A metal bar clamps four batteries into a walking robot. Between bar and lids goes a soft layer, which this brief covers.

- The row of lids is 181 mm deep and 306 mm long, each battery 76 mm wide. Each is within 1 mm of its nominal height, so two may differ by 2 mm, and all four must be held.
- The bar is 32 mm wide and 250 mm long, centred across the row. At its middle two metal arms, 16 mm wide, reach over the front and rear edges of the lids. Bar and arms are one 8 mm plate of aluminium 6061-T6, drawn down by a rod at each arm, 102.5 mm from the bar's centre line.
- Bare terminals near those edges end 2 mm below the lids' tops. The arms must stay at least 7 mm above them.
- It has to stay with the bar when the batteries are changed.
- Make one a year.

Thickness is the real choice. A low battery must still be gripped when its neighbour is 2 mm taller, so the layer has to give by that much without going hard. In 8 mm of soft rubber 2 mm is a squeeze of 25 %. It must be sponge rubber: solid rubber of 40 Shore A takes at least 0.4 MPa for that, which is 1.9 kN over two tall middle lids and 490 MPa in the arms, and they yield at about 275 MPa. Closed-cell EPDM sponge that takes 0.03 MPa at 25 % is soft enough. At 2 mm of squeeze on a tall lid a low one is only touched, so the bar is drawn down until the pad is 7.5 mm thick on the lowest lid. With three tall lids and a low outer one that takes some 250 N, puts 64 MPa in the arms and presses the low lid with about 12 N. The same 8 mm lifts the bar's arms 10 mm above the terminals. When clamped, the squeeze on a tall lid takes 2.5 mm of this and the arms' bend 0.4 mm, which leaves 7.1 mm.

The outline follows the bar, 32 × 250 mm with 3 mm corners, so the pad presses about 48 mm onto each outer lid. I leave the arms bare: rubber there would touch the terminals' wells and hold nothing.

It is cut by laser from sheet and glued to the bar, so the two come off together.

The model, in CadQuery:

```python
"""Hold-down pad."""

import cadquery as cq

HOLD_DOWN = (32, 250, 8)
HOLD_PAD_T = 8

x, y, _ = HOLD_DOWN
pad = (
    cq.Workplane("XY")
    .box(x, y, HOLD_PAD_T, centered=(True, True, False))
    .edges("|Z")
    .fillet(3)
)

result = pad
```
